The rear shell of a toy robot rides on a flat bar behind the top of the motor box. Two struts carry that bar, one on each side; design the strut. 100,000 a year.

Datum is a press-in pin in the box's side, pointing outward: 6.9 mm with ribs over 7.08, its collar in a mouth 1 mm deep. From there the strut leans back, 50° above the horizontal. The bar's underside crosses that line at right angles 34.9 mm from the pin. The bar is 4.9 mm thick and has a 7 mm hole on the line. Below, a level frame rod has its top edge 15 mm under the pin. The strut's layer is 10 mm wide.

A child may lift the robot, 2.7 N, by the shell. Give the strut spare 7 mm holes on the 10 mm pitch, in both cross directions, for other models.

The bar's hole lies on the strut's own line, so the strut carries a peg and needs no loose pin there. It is 4.8 mm long, stands on the end of the strut, and stays just inside the bar's 4.9.

The body is 49.8 mm long, 10 deep and 9.8 across. The box's pin goes in a hole 10 mm from its middle, which puts the peg's shoulder at 34.9 and leaves 14.9 mm behind the pin. At 50° the lower corner then hangs 14.9 × sin 50° + 5 × cos 50° = 14.6 mm below the pin, 0.4 clear of the frame rod.

Two holes run across the robot and three at right angles to them, alternating every 10 mm so that they never meet. Pockets between them leave barrels round the bores instead of thick lumps.

I mould it in ABS. The mould's halves form the first two holes, slides the other three and the whole peg, inside and out, since two of its ribs would catch in a mould half.

The part in CadQuery (millimetres):

```python
"""Dual rod. Three holes along z, two along y and a peg on its end.

The origin is the middle of the rod, x runs along it to the peg and y across the robot. The box's pin sits in the hole at x = -10.
"""

import math
import cadquery as cq

PITCH = 10
GAP = 0.2  # between neighbouring layers
ROD = PITCH - GAP
DRAFT = 0.6
CORE_DRAFT = 1.5
SLOPE = math.tan(math.radians(DRAFT))
BORE = 7
MOUTH, MOUTH_DEPTH = 7.85, 1  # leaves the least wall that ABS fills
SOCKET_DEPTH = 4.9
LAND = 2.9  # the plain part of a hole, back from the depth that a peg reaches
TAPER = math.tan(math.radians(CORE_DRAFT))  # of the rest of a hole
WEB = 1.2
BARREL = 9.4
PEG, PEG_BORE, PEG_LENGTH = 6.9, 5.1, 4.8
PEG_RIBS = 3
PEG_RIB = 1.5
PEG_GRIP = 0.08
LEAD_IN = 0.3
PLAY = 0.1


def turned(profile):
    """A body of revolution about z from its corners (radius, z)."""
    corners = list(dict.fromkeys(profile))
    return cq.Workplane("XZ").polyline(corners).close().revolve(360, (0, 0, 0), (0, 1, 0))


def bore_profile(depth, reach=SOCKET_DEPTH):
    """A hole from its floor up to its mouth: a plain land for a peg that reaches this deep, and a drafted entry."""
    r, land = BORE / 2, min(reach - LAND, depth - 1)
    entry = max(PLAY, (land - MOUTH_DEPTH) * TAPER)
    return [(0, -depth), (r - max(depth - reach, 0) * TAPER, -depth), (r, -min(depth, reach)), (r, -land), (r + entry, -MOUTH_DEPTH)]


def hole_profile(depth, flare=MOUTH_DEPTH * TAPER):
    """The system's hole under z = 0, with its wider mouth."""
    return [*bore_profile(depth), (MOUTH / 2 - flare, -MOUTH_DEPTH), (MOUTH / 2, 0)]


def sockets(depth):
    """Two of those holes along z, from both sides, that meet at the origin."""
    socket = turned([*hole_profile(depth), (MOUTH / 2, PLAY), (0, PLAY)])
    return socket.translate((0, 0, depth)).mirror("XY", union=True)


def peg(length=PEG_LENGTH, grip=PEG_GRIP):
    """The system's hollow peg with its ribs, standing on z = 0. It draws along its axis."""
    crest, inner, root = (BORE + grip) / 2, PEG_BORE / 2, length + PLAY - LAND
    ribs = (
        cq.Workplane("XY")
        .polarArray(0, 90, 360, PEG_RIBS)
        .box(2 * BORE, PEG_RIB, 3 * length, centered=(False, True, True))
    )
    relief = turned([(PEG / 2 + length * SLOPE, 0), (BORE, 0), (BORE, length), (PEG / 2, length)]).cut(ribs)
    return turned(
        [(crest + root * SLOPE, 0), (crest, root), (crest, length - LEAD_IN - PLAY), (crest - LEAD_IN, length), (inner, length), (inner - length * SLOPE, 0)]
    ).cut(relief)


end = (5 * PITCH - GAP) / 2

# The hollow on both sides of a barrel, between the walls of two holes along z
wall = turned([(0, -PITCH / 2), (PITCH / 2, -PITCH / 2), (PITCH / 2 * (1 + SLOPE), 0), (0, 0)])
hollow = (
    cq.Workplane("XY", origin=(0, 0, -PITCH / 2))
    .rect(2 * PITCH, ROD - 2 * WEB)
    .extrude(PITCH / 2 - 2.4, taper=DRAFT)
    .cut(wall.translate((-PITCH, 0, 0)))
    .cut(wall.translate((PITCH, 0, 0)))
    .cut(cq.Workplane("XZ").circle(BARREL / 2).extrude(PITCH / 2, both=True))
    .mirror("XY", union=True)
)

part = (
    cq.Workplane("XZ")
    .rect(2 * end, PITCH)
    .extrude(ROD / 2, taper=DRAFT)
    .mirror("XZ", union=True)
)

upright = sockets(PITCH / 2)
for x in (-2 * PITCH, 0, 2 * PITCH):
    part = part.cut(upright.translate((x, 0, 0)))

across = sockets(ROD / 2).rotate((0, 0, 0), (1, 0, 0), 90)
for x in (-PITCH, PITCH):
    part = part.cut(hollow.translate((x, 0, 0))).cut(across.translate((x, 0, 0)))

seat = cq.Plane(origin=(end - ROD / 2 * SLOPE, 0, 0), xDir=(0, 0, 1), normal=(1, 0, 0))
part = part.union(cq.Workplane(obj=peg().val().moved(seat.location)))

result = part
```
